A small hand-worked part is needed to choose between raising and lowering on a farm jack. It turns on a journal 13.6 mm in diameter and 4.6 mm long, under a 24 mm washer. From that pivot, a sliding bar's flat steel flange lies overhead, its underside 52 mm up. Seen from behind the journal, looking out toward its washer, the flange runs from 45.5 mm on the left to 7.5 mm on the right, and a spring presses it down with 53 N. The part must hold the flange up safely through the jolts of pumping, and when knocked down to the left it must let the flange drop 26 mm. A gloved hand works it with 50 N at most, in rain and mud. There is free room to the left and toward the user's hand, but for a sprung pin below: its spring, 17 mm across, is centred 27.5 mm to the left of the pivot and 19 mm below it. The far shoulder of the pin's bracket, 52 mm to the left and 23.5 mm below, is the stop for the lowered part. Production is 20,000 a year.

The spring itself can keep the latch up if the latch passes dead centre. Its round toe, of 4 mm radius, stops 5 mm to the right of the pivot's line, and the flange then lies flat on a straight arm. To fall, the latch would first have to lift the flange. Once knocked down, it meets the bracket after 74°. Its 24 mm arch then straddles the sprung pin, and its toe reaches only 22 mm above the pivot, 4 mm under the dropped flange.

Knocking it down has to beat that 5 mm and the friction under the flange. At a friction of 0.28 this is (53 × 5 + 0.28 × 53 × 52) / 73 = 14 N at the thumb piece, which lies 65 to 81 mm from the pivot, plus the friction of the journal and the sliding bar. Pushing it back up against the spring takes more, an estimated 38 N, still to be tested.

It is stamped from 4 mm S355MC, which leaves 0.6 mm of play on the journal. The toe and the arm's top edge are part of the blanked outline, so one die sets their positions. The thumb piece is folded up 20 mm to give a gloved hand something to hit. Its inside bend of 3.5 mm needs this cold-forming strip, as plain S355 could crack there. The 14 mm hole turns freely on the journal. Zinc plating finishes it.

CAD program (CadQuery, mm):

```python
"""Latch."""

from math import cos, hypot, radians, sin
import cadquery as cq

LATCH_GAUGE = (4, 3.5)
POST = (27.5, 19)
FLANGE_Z = 71
LATCH_HOLE = 14
LATCH_HUB = 13
LATCH_ARM = 10
LATCH_ARCH = 24
TOE_R, PAST_CENTRE = 4, 5  # the latch's toe lifts the flange, and goes so far past dead centre
THUMB_ANGLE, THUMB_H = 140, 20


def turned(point, degrees):
    """A point turned anticlockwise about the origin."""
    c, s = cos(radians(degrees)), sin(radians(degrees))
    return point[0] * c - point[1] * s, point[0] * s + point[1] * c


THUMB_SPAN = [(FLANGE_Z - POST[1] - drop) / sin(radians(THUMB_ANGLE)) for drop in (LATCH_ARM, 0)]


def side(y):
    """The plane at y, drawn on in x and z; it faces -y."""
    return cq.Workplane("XZ", origin=(0, y, 0))


sheet, r = LATCH_GAUGE
top, back = FLANGE_Z - POST[1], PAST_CENTRE + TOE_R
inner, outer = [turned((span, 0), THUMB_ANGLE) for span in THUMB_SPAN]


def latch_blade():
    arm = (
        side(sheet)
        .polyline([(back, 0), (back, top), outer, inner, (-back / 2, top - LATCH_ARM), (-back / 2, 0)])
        .close()
        .extrude(sheet)
    )
    arm = arm.edges(cq.selectors.NearestToPointSelector((back, sheet / 2, top))).fillet(TOE_R)
    arm = arm.edges(
        cq.selectors.NearestToPointSelector((-back / 2, sheet / 2, top - LATCH_ARM))
    ).fillet(LATCH_ARCH)
    return (
        arm.union(side(sheet).circle(LATCH_HUB).extrude(sheet))
        .edges("|Y")
        .filter(lambda e: e.Center().z > 1 and hypot(e.Center().x, e.Center().z) < LATCH_HUB + 1)
        .fillet(4)
        .cut(side(sheet).circle(LATCH_HOLE / 2).extrude(sheet))
    )


# thumb piece
across = turned((1, 0), THUMB_ANGLE - 90)
thumb_plane = cq.Plane(
    origin=(inner[0], 0, inner[1]),
    xDir=(across[0], 0, across[1]),
    normal=(inner[0], 0, inner[1]),
)
bend, s45 = r + sheet, sin(radians(45))
thumb = (
    cq.Workplane(thumb_plane)
    .moveTo(0, 0)
    .threePointArc((-bend * s45, bend - bend * s45), (-bend, bend))
    .lineTo(-bend, THUMB_H)
    .lineTo(-r, THUMB_H)
    .lineTo(-r, bend)
    .threePointArc((-r * s45, bend - r * s45), (0, sheet))
    .close()
    .extrude(THUMB_SPAN[1] - THUMB_SPAN[0])
)

# once its toe is past centre, the sliding bar's flange lies flat on its arm and keeps it up
latch = latch_blade().union(thumb)

result = latch
```
